Seven open tube ends on each lamp need closing, so that no sawn edge can be felt: 140,000 pieces a year. The tubes are 10 mm square outside and 8 mm inside, give or take a few tenths. Each ends 5 mm beyond the axis of a bolt that crosses it, either M4 or M5; some bolts have a 5 mm square neck that just enters the bore. The closure is pushed in by hand before the bolt is fitted, and must not work loose in years of handling indoors.

The bolt crosses just where the closure has to sit, so I let it do the holding. The plug's shank reaches 4.4 mm past the bolt's axis and has a window of about 5.4 x 5.3 mm, which clears either bolt and the square neck. Once the bolt is through, the plug can't come out.

Until then it has to grip a bore that varies. The shank is 7.4 x 7.5 mm, loose in any tube, and four thin ribs are moulded slightly higher than the widest bore. They crush to fit (the program draws them crushed, 8.1 mm over the pair), and slope at the front to find the bore. A 9.4 mm square flange, 1 mm thick, covers all but the outer 0.3 mm of the sawn edge and sets the depth, so the window lines up as long as it faces the bolt. The bare 0.3 mm includes the tube's outer edge, which a finger would feel if it stayed sharp from the saw, so the plug alone can't meet the brief. I'm therefore asking the tubes' designer to have that edge rounded by about 0.3 mm at all seven ends, after sawing and before the tubes are painted.

PA6 is tough enough for ribs that crush. The piece is the same on both sides of its middle plane, where the mould parts, so it can't go in upside down. The gate is on the hidden end.

The model, in CadQuery:

```python
"""Tube plug. Pushed in to its flange, where its window clears either size of bolt, which then keeps it in."""

import cadquery as cq

TUBE = 10
TUBE_CORNER = 1.5
TUBE_END = 5
KNOB_HOLE = 5.2
PLUG_WIDE, PLUG_HIGH, PLUG_RIBS, PLUG_REACH, PLUG_FLANGE = 7.4, 7.5, 8.1, 4.4, 1


def plug_shank():
    """Clears the smallest bore; four ribs with a lead-in crush to fit it."""
    plan = (
        cq.Sketch()
        .push([((PLUG_REACH - TUBE_END - 0.5) / 2, 0)])
        .rect(TUBE_END + 0.5 + PLUG_REACH, PLUG_WIDE)
        .reset()
        .vertices(">X")
        .fillet(1.2)
    )
    shank = cq.Workplane("XY").placeSketch(plan).extrude(PLUG_HIGH / 2, taper=1).mirror("XY", union=True)
    for y in (-3.15, 3.15):
        ribs = (
            cq.Workplane("XZ", origin=(0, y, 0))
            .polyline([
                (-TUBE_END - 0.5, -PLUG_RIBS / 2),
                (1, -PLUG_RIBS / 2),
                (3, -PLUG_HIGH / 2),
                (3, PLUG_HIGH / 2),
                (1, PLUG_RIBS / 2),
                (-TUBE_END - 0.5, PLUG_RIBS / 2),
            ])
            .close()
            .extrude(0.3, both=True)
        )
        shank = shank.union(ribs)
    return shank


flange = (
    cq.Workplane("XY")
    .box(PLUG_FLANGE, TUBE - 0.6, TUBE - 0.6)
    .edges("|X")
    .fillet(TUBE_CORNER)
    .translate((-TUBE_END - PLUG_FLANGE / 2, 0, 0))
)

window = (
    cq.Workplane("XY")
    .placeSketch(cq.Sketch().rect(KNOB_HOLE + 0.2, KNOB_HOLE + 0.1).vertices().fillet(0.3))
    .extrude(TUBE / 2, taper=-0.7)
    .mirror("XY", union=True)
)

result = plug_shank().union(flange).cut(window)
```
